The mower's front deck rolls against its rear body about a lengthwise axis. This part is the deck's half of that joint. Datum: the roll axis at the rear body's face, z toward the deck, y up.

- The rear half's journal carries a sealed bearing, 55 mm outside and 19 wide, from z 14 to 33.
- It also has two stop lugs, at 0 and 180°, each ±10° wide, from 16 to 30 mm radius and up to z 10.5. They stand on its flange, which ends at z 5.5 and must stay clear. The roll must end at ±12°.
- The deck's polypropylene wall starts at z 46. It has a 34 mm opening for cables and 9.2 mm holes at (±38, ±18). It is 3.1 mm thick at the upper holes and 3.5 at the lower. M5 screws with 15 mm washers come from inside the deck.

Lifting the nose bends the joint with 64 N m, and lifting one front corner twists it against the stops with 24 N m. Polypropylene creeps when clamped. Water mustn't enter the deck. Quantity: 2,000 a year.

Between the two pairs of screws, 36 mm apart, 64 N m becomes about 890 N a screw. Polypropylene can't be clamped against that for years. So four 9 mm bosses on the flange pass through the wall, as high as it is thick at each hole, and the washers land on metal. They also locate the housing.

It is die cast in A380, then the 55 mm seat is bored and grooved for a retaining ring. The bearing goes in from the deck's side against a shoulder at z 14. About 4.5 mm of wall surrounds it.

Four lugs on the far end flank the other half's two, each with a 12° gap. At 24 N m two of them take about 430 N each, some 22 MPa at the root.

One O-ring groove surrounds the cable opening. The bosses lie outside it and pass the wall themselves, so each has its own small groove. The M5 threads are blind.

The flange is 6 mm thick. The large groove's outer edge lies right over the outside of the bearing's wall, so only 2.5 mm of a 4 mm flange would join the two. A screw's 890 N acts 10 mm further out and would bend some 30 mm of that neck to about 285 MPa, while A380 yields at about 160. With 6 mm the neck is 4.5 mm, at about 90 MPa.

The part in build123d (millimetres):

```python
"""Joint housing."""

import math
from build123d import *

CUT = Mode.SUBTRACT
SIDES = (1, -1)  # left, right


def tan(angle):
    return math.tan(math.radians(angle))


def polar(radius, angle):
    return radius * math.cos(math.radians(angle)), radius * math.sin(math.radians(angle))


def pairs(*spots):
    return [(s * x, y) for x, y in spots for s in SIDES]


def rect(width, length, radius=0, at=(0, 0)):
    return [(at[0] + a * width / 2, at[1] + b * length / 2, radius) for a, b in ((1, 1), (-1, 1), (-1, -1), (1, -1))]


SEAT_UNDER = 0.01
M5_BLIND = (5, 11.5, 4.2, 13)
JOINT_Z, ROLL = 141, 12
T_PLAN = [(88, -104, 20), (88, -432, 55), (208, -452, 34), (208, -514, 34)]
PLAN_Z = 200
DECK_DRAFT = 0.6
DECK_IN = 6.6
DECK_BACK = -108
JOINT_SCREWS, LIMITER_D, SEAT_HALF = pairs((38, 18), (38, -18)), 9, 8
TUB_FRONT = -62
JOINT_L = TUB_FRONT - DECK_BACK
JOINT_BEARING_Z = 14


def outline(corners, inset=0.0, plane=Plane.XY):
    """A sketch through corners (x, y, radius), moved inward by inset."""
    points = [Vector(c[0], c[1]) for c in corners]
    hand = math.copysign(1, sum(a.cross(b).Z for a, b in zip(points, points[1:] + points[:1])))
    turns = []
    for k, point in enumerate(points):
        a, b = (point - points[k - 1]).normalized(), (points[(k + 1) % len(points)] - point).normalized()
        na, nb = (Vector(-v.Y, v.X) * hand for v in (a, b))
        point += (na + nb) * (inset / (1 + na.dot(nb)))
        radius = corners[k][2] if len(corners[k]) > 2 else 0
        if radius:
            radius, half = max(radius - math.copysign(1, a.cross(b).Z * hand) * inset, 0.3), math.acos(a.dot(b)) / 2
            reach = radius * math.tan(half)
            turns.append((point - a * reach, point + (b - a).normalized() * radius * (1 / math.cos(half) - 1), point + b * reach))
        else:
            turns.append((point,))
    edges = []
    for turn, following in zip(turns, turns[1:] + turns[:1]):
        if len(turn) == 3:
            edges.append(Edge.make_three_point_arc(*turn))
        if (following[0] - turn[-1]).length > 1e-6:
            edges.append(Edge.make_line(turn[-1], following[0]))
    return plane * Face(Wire(edges))


def section(points, inset=0.0):
    """Half a section (radius, z, corner radius), to revolve about z."""
    return outline(points, inset, Plane.XZ)


def walls(corners, z0, z1, draft, inset=0.0, at=None):
    """Two sketches of a drafted body, which narrows upward if draft is positive; inset holds at the height at."""
    return [outline(corners, inset + (z - (z0 if at is None else at)) * tan(draft), Plane.XY.offset(z)) for z in (z0, z1)]


def drafted(*sizes, **more):
    return Solid.make_loft([face.outer_wire() for face in walls(*sizes, **more)], ruled=True)


def peg(at, z0, z1, d0, d1=None):
    """An upright boss, pin or hole: d0 across at z0 and d1 at z1."""
    plane = Plane((at[0], at[1], z0), x_dir=(1, 0, 0), z_dir=(0, 0, z1 - z0))
    return Solid.make_cylinder(d0 / 2, abs(z1 - z0), plane) if d1 in (None, d0) else Solid.make_cone(d0 / 2, d1 / 2, abs(z1 - z0), plane)


def core(at, z0, z1, d, draft=0.7):
    """A drafted boss or cored hole, d across at its narrow end z0."""
    return peg(at, z0, z1, d, d + 2 * abs(z1 - z0) * tan(draft))


def tapped(place, d, depth, drill, drill_depth):
    """A blind tapped hole into -z of its place, with the drill's point."""
    profile = [(0, 0), (d / 2, 0), (d / 2, -depth), (drill / 2, -depth), (drill / 2, -drill_depth), (0, -drill_depth - drill / 2 / tan(59))]
    return place * Solid.revolve(section(profile), 360, Axis.Z)


O = (0, 0)


def deck_inner(z):
    """How far the inside of the deck's wall lies within the deck's plan; z is the height above the ground."""
    return DECK_IN + (PLAN_Z - z) * tan(DECK_DRAFT)


def deck_back_in(z):
    return T_PLAN[0][1] - deck_inner(z)


def ring(inner, outer, z0, z1, draft=0.0):
    """A ring, or a groove that narrows toward z1."""
    lean = abs(z1 - z0) * tan(draft)
    return Solid.revolve(section([(inner, z0), (outer, z0), (outer - lean, z1), (inner + lean, z1)]), 360, Axis.Z)


def bored(profile):
    """What a boring bar takes out inside this profile (radius, z)."""
    return section([(0, profile[0][1]), *profile, (0, profile[-1][1])])


BORE_55 = 55 / 2 - SEAT_UNDER
LUG_HALF = 10
JOINT_BORE = [(28, JOINT_L), (BORE_55, JOINT_L - 0.5), (BORE_55, JOINT_BEARING_Z), (24, JOINT_BEARING_Z)]
JOINT_GROOVE = (29, JOINT_BEARING_Z + 19, 2.15)  # DIN 472, 55 bore


def lug(a0, a1, inner, outer):
    return [(*polar(inner, a0), 0), (*polar(outer, a0), 1), (*polar(outer, a1), 1), (*polar(inner, a1), 0)]


HOUSING_LIMITERS = [(Pos(x, y, JOINT_L), DECK_BACK - deck_back_in(JOINT_Z + y - SEAT_HALF)) for x, y in JOINT_SCREWS]
LIMITER_BACK = 12.5


def limiters(seats):
    return [place * boss for place, high in seats for boss in (peg(O, 0, high, LIMITER_D, LIMITER_D - 0.3), core(O, -LIMITER_BACK, -3, 8.6, 3))]


def limiter_cores(seats):
    """The O-ring's groove round each boss, and the cored hole that is drilled out for its thread."""
    return [place * hollow for place, high in seats for hollow in (ring(LIMITER_D / 2, LIMITER_D / 2 + 2.1, 0, -1.1, 8), core(O, high - 10, high, 2.8, 3))]


def limiter_threads(seats):
    return [place * Pos(0, 0, high) for place, high in seats]


def joint_housing_casting():
    near, far = LUG_HALF + ROLL, LUG_HALF + ROLL + 16
    with BuildPart() as casting:
        loft(walls(rect(94, 68, 12), JOINT_L - 6, JOINT_L, -2.4, at=JOINT_L), ruled=True)  # the large groove leaves 4.5 of its 6 at the bearing's wall
        add([peg(O, 11.5, JOINT_L - 3, 63.4, 64.6), *limiters(HOUSING_LIMITERS)])
        add([drafted(lug(a + s * near, a + s * far, 25.5, 31.3), 6.3, 12, -2, at=8) for a in (0, 180) for s in SIDES])
        revolve(bored([(27.1, JOINT_L), (26.2, JOINT_BEARING_Z + 0.5), (24.5, JOINT_BEARING_Z + 0.5), (24.2, 11.5)]), Axis.Z, mode=CUT)
        add([ring(29.4, 32.3, JOINT_L, JOINT_L - 1.5, 8), *limiter_cores(HOUSING_LIMITERS)], mode=CUT)
    return casting.part


radius, z, width = JOINT_GROOVE
with BuildPart() as housing:
    add(joint_housing_casting())
    revolve(bored(JOINT_BORE), Axis.Z, mode=CUT)
    add([peg(O, z, z + width, 2 * radius), *[tapped(place, *M5_BLIND) for place in limiter_threads(HOUSING_LIMITERS)]], mode=CUT)

result = housing.part
```
